The last gear of a small servo turns the user's arm with up to 0.78 N m while the arm pulls sideways with 35 N at the shaft's top. Measured up the axis from the underside of the lower bearing, its neighbours are: that bearing's 10 mm outer ring, z 0 to 3; a 10-tooth pinion, module 0.5, shift +0.4, 11.0 away at z 1.75 to 6.1, to be geared down 3.3 times; a wheel of 7.5 mm radius on the pinion's axis, which overhangs from z 6.1 to 8.3; an upper bearing of 6 mm bore, z 8.8 to 11.8; and an arm with a 25-tooth, 5.9 mm spline and M3 screw, z 13.5 to 17.1. A sensor's tongue, 2.5 x 1.76 and split into two springy halves, rises on the axis to z 5.0, and a 2 mm steel stop pin, 6.2 out, which starts opposite the pinion and swings 95 degrees to each side, takes 126 N between z 6.0 and 8.4; 50,000 a year.

Wheel, shaft and spline are one piece of brass, turned from bar and then hobbed, so no joint carries the full torque. The wheel has 33 teeth and is 3.7 thick, ending 0.5 under the overhanging wheel. Its root stress is 95 N / (3.7 × 0.5 × 0.3) = 171 MPa, within what hard-drawn brass bears.

The lower bearing presses into a 9.99 recess under the wheel. The upper journal is 5.99, so that ring slides on, above a collar that leaves 0.1 of float. The collar is 6.6 across and passes the overhanging wheel by 0.2.

A 4.8 neck below the spline gives its slotting tool room to turn back. Beside the M3 thread the neck sees 780 / 18.4 = 42 MPa in shear.

The sensor's slot is 1.7 wide, so the thicker tongue springs in without play. The stop pin seats on the floor of a blind hole, 2.2 deep.

The part in FreeCAD (millimetres):

```python
"""Output gear. Its z = 0 is the lower bearing's underside; the constants ending in _Z count from the servo's base, 26.6 below that."""

import math
import FreeCAD as App
import Part
from FreeCAD import Vector

SEAM = 24.8  # upper seam, level with the gear deck
LEAD_IN, EDGE = 0.3, 0.15  # chamfers where a piece is guided in; on other small edges
OUTPUT_WHEEL = (0.5, 33, 0.14, 0.01)
PRESSURE_ANGLE, ADDENDUM, DEDENDUM = 20, 0.95, 1.25  # degrees; modules
GAP, END_PLAY = 0.05, 0.1  # between pieces that nearly touch, and under a gear; over a gear
FACE_GAP = 0.5  # between gears that overlap in plan; 0.3 of it is left when all end play is taken up
SEAT_L = 1.5
SEAT_PROUD = 0.2
WHEEL_A_T, WHEEL_B_T = 1.0, 1.2
STUB_PROUD = 0.1  # a pinion's steel end stands out of its wheel and takes the thrust
A_STUB = WHEEL_A_T + STUB_PROUD
A_FACE, C_FACE = WHEEL_B_T + 2 * FACE_GAP - GAP, 4.35
DECK_SEAT_Z = SEAM + SEAT_PROUD - SEAT_L
A_Z = DECK_SEAT_Z + SEAT_L + GAP + A_STUB  # each gear's origin: where its pinion meets its wheel
C_Z = A_Z + A_FACE + GAP + C_FACE
BEARING = (6.0, 10.0, 3.0)  # MR106ZZ, static rating 218 N; the lower one takes 102 N at stall with the arm's side load
UPPER_BEARING_Z, LOWER_BEARING_Z = 35.4, 26.6
SHOULDER_W = 0.6
RING_RELIEF = 0.2
RECESS_D = BEARING[1] - 0.01
JOURNAL_D = BEARING[0] - 0.01
COLLAR_D, COLLAR_Z = 6.6, UPPER_BEARING_Z - END_PLAY  # the collar ends END_PLAY below the upper bearing
OUTPUT_Z, OUTPUT_HUB_D = 28.5, 11.8
OUTPUT_T = C_Z - FACE_GAP - OUTPUT_Z
SPLINE_D, SPLINE_ROOT_D, SPLINE_TEETH, SPLINE_LAND = 5.9, 5.1, 25, 0.15  # 25T servo spline, with straight flanks
SPLINE_Z, SPLINE_TOP_Z, SPLINE_CHAMFER = 40.1, 43.7, 0.45
NECK_D, NECK_Z = 4.8, 38.5  # the spline's slotting tool sheds its chips and turns back here
ARM_THREAD_D, ARM_THREAD_L, ARM_DRILL_D, ARM_DRILL_L, ARM_SINK_D = 3.0, 5.0, 2.5, 6.8, 3.6  # M3 arm screw
SLOT_W, SLOT_L, SLOT_H = 1.7, 4.0, 2.0  # drives the potentiometer
STOP_PIN_D = 2.0
STOP_PIN_R = 6.2
STOP_HOLE_L = 2.2
STOP_PIN_Z = OUTPUT_Z + OUTPUT_T - STOP_HOLE_L
OVER = 0.1  # extra stock on the blank where teeth are cut, and overrun of the cutters


def polar(radius, degrees):
    return Vector(radius * math.cos(math.radians(degrees)), radius * math.sin(math.radians(degrees)), 0)


def tip_diameter(gear):
    module, teeth, shift, _ = gear
    return module * (teeth + 2 * (ADDENDUM + shift))


def half_tooth(gear, r):
    """Half the angle that a tooth takes up at that radius."""
    module, teeth, shift, thinning = gear
    alpha, pitch_r = math.radians(PRESSURE_ANGLE), module * teeth / 2
    thickness = module * (math.pi / 2 + 2 * shift * math.tan(alpha)) - thinning
    roll = math.acos(min(pitch_r * math.cos(alpha) / r, 1))
    return math.degrees(thickness / (2 * pitch_r) + math.tan(alpha) - alpha - math.tan(roll) + roll)


def toothed(gear):
    """An involute gear's outline with round roots, and a tooth on +x."""
    module, teeth, shift, _ = gear
    pitch_r, tip_r, step = module * teeth / 2, tip_diameter(gear) / 2, 360 / teeth
    foot_r, root_r = pitch_r + module * (shift - 1), pitch_r + module * (shift - DEDENDUM)
    radii = [foot_r + (tip_r - foot_r) * share for share in (0, 0.15, 0.4, 0.7, 1)]
    foot, tip, edges = half_tooth(gear, foot_r), half_tooth(gear, tip_r), []
    for k in range(teeth):
        middle = k * step
        flanks = []
        for side in (-1, 1):
            curve = Part.BSplineCurve()
            curve.interpolate([polar(r, middle + side * half_tooth(gear, r)) for r in radii])
            flanks.append(curve.toShape())
        tip_arc = Part.Arc(*[polar(tip_r, middle + share * tip) for share in (-1, 0, 1)])
        root_arc = Part.Arc(polar(foot_r, middle + foot), polar(root_r, middle + step / 2), polar(foot_r, middle + step - foot))
        edges += [flanks[0], tip_arc.toShape(), flanks[1], root_arc.toShape()]
    return Part.Face(Part.Wire(edges))


def spline_outline():
    """The corners of the serration, with a land on each tip and in each root."""
    step, corners = 360 / SPLINE_TEETH, []
    for k in range(2 * SPLINE_TEETH):
        r = (SPLINE_ROOT_D if k % 2 else SPLINE_D) / 2
        corners += [polar(r, k * step / 2 + side * math.degrees(SPLINE_LAND / 2 / r)) for side in (-1, 1)]
    return corners


def drill_point(diameter):
    return diameter / 2 / math.tan(math.radians(59))


def turned(section):
    """A solid of revolution about z from (radius, height) corners, with its seam on -x."""
    points = [Vector(-r, 0, height) for r, height in section]
    face = Part.Face(Part.makePolygon(points + points[:1]))
    return face.revolve(Vector(0, 0, 0), Vector(0, 0, 1), 360)


def slot_outline(length, width, height):
    """A slot along x with round ends, at that height."""
    r = width / 2
    x = length / 2 - r
    a, b, c, d = [Vector(px, py, height) for px, py in ((-x, -r), (x, -r), (x, r), (-x, r))]
    return Part.Wire([
        Part.LineSegment(a, b).toShape(),
        Part.Arc(b, Vector(x + r, 0, height), c).toShape(),
        Part.LineSegment(c, d).toShape(),
        Part.Arc(d, Vector(-x - r, 0, height), a).toShape(),
    ])


def output_section():
    """Half section of the output gear's blank; z = 0 is the underside of its hub."""
    z = lambda height: height - LOWER_BEARING_Z
    wheel_r, journal_r, seat_r, depth = tip_diameter(OUTPUT_WHEEL) / 2 + OVER, JOURNAL_D / 2, RECESS_D / 2, BEARING[2]
    spline_r, thread_r, top = SPLINE_D / 2, ARM_THREAD_D / 2, z(SPLINE_TOP_Z)
    relief_r = BEARING[1] / 2 - SHOULDER_W
    outer = [(OUTPUT_HUB_D / 2 - EDGE, 0), (OUTPUT_HUB_D / 2, EDGE), (OUTPUT_HUB_D / 2, z(OUTPUT_Z)), (wheel_r, z(OUTPUT_Z)), (wheel_r, z(OUTPUT_Z + OUTPUT_T)),
             (COLLAR_D / 2, z(OUTPUT_Z + OUTPUT_T)), (COLLAR_D / 2, z(COLLAR_Z)), (journal_r, z(COLLAR_Z)), (journal_r, z(NECK_Z) - LEAD_IN),
             (journal_r - LEAD_IN, z(NECK_Z)), (NECK_D / 2, z(NECK_Z)), (NECK_D / 2, z(SPLINE_Z)), (spline_r - LEAD_IN, z(SPLINE_Z)),
             (spline_r + OVER, z(SPLINE_Z) + LEAD_IN + OVER), (spline_r + OVER, top - SPLINE_CHAMFER - OVER), (spline_r - SPLINE_CHAMFER, top)]
    arm_hole = [(ARM_SINK_D / 2, top), (thread_r, top - ARM_SINK_D / 2 + thread_r), (thread_r, top - ARM_THREAD_L), (ARM_DRILL_D / 2, top - ARM_THREAD_L),
                (ARM_DRILL_D / 2, top - ARM_DRILL_L), (0, top - ARM_DRILL_L - drill_point(ARM_DRILL_D))]
    recess = [(0, depth + RING_RELIEF), (relief_r, depth + RING_RELIEF), (relief_r, depth), (seat_r, depth), (seat_r, LEAD_IN), (seat_r + LEAD_IN, 0)]
    return outer + arm_hole + recess


spline_z, floor_z = SPLINE_Z - LOWER_BEARING_Z, STOP_PIN_Z - LOWER_BEARING_Z
gear = turned(output_section())
teeth = toothed(OUTPUT_WHEEL).translated(Vector(0, 0, -OVER))
gear = gear.common(teeth.extrude(Vector(0, 0, SPLINE_TOP_Z - LOWER_BEARING_Z + 2 * OVER)))

corners = spline_outline()
cutter_l = SPLINE_TOP_Z - SPLINE_Z + 2 * OVER
serration = Part.Face(Part.makePolygon(corners + corners[:1])).extrude(Vector(0, 0, cutter_l))
cutter = Part.makeCylinder(SPLINE_D, cutter_l).cut(serration)
gear = gear.cut(cutter.translated(Vector(0, 0, spline_z - OVER)))

# the sensor's slot and its mouth
slot_z = BEARING[2] + RING_RELIEF
gear = gear.cut(Part.Face(slot_outline(SLOT_L, SLOT_W, slot_z)).extrude(Vector(0, 0, SLOT_H)))
slot_mouth = Part.makeLoft([slot_outline(SLOT_L + 2 * LEAD_IN, SLOT_W + 2 * LEAD_IN, slot_z),
                            slot_outline(SLOT_L, SLOT_W, slot_z + LEAD_IN)], True, True)
gear = gear.cut(slot_mouth)

# the stop pin's hole, with its drill point and lead-in
pin_r = STOP_PIN_D / 2
stop_hole = turned([(0, -drill_point(STOP_PIN_D)), (pin_r, 0), (pin_r, STOP_HOLE_L - LEAD_IN), (pin_r + LEAD_IN, STOP_HOLE_L), (0, STOP_HOLE_L)])
gear = gear.cut(stop_hole.translated(Vector(STOP_PIN_R, 0, floor_z)))

result = gear
Part.show(result)
```
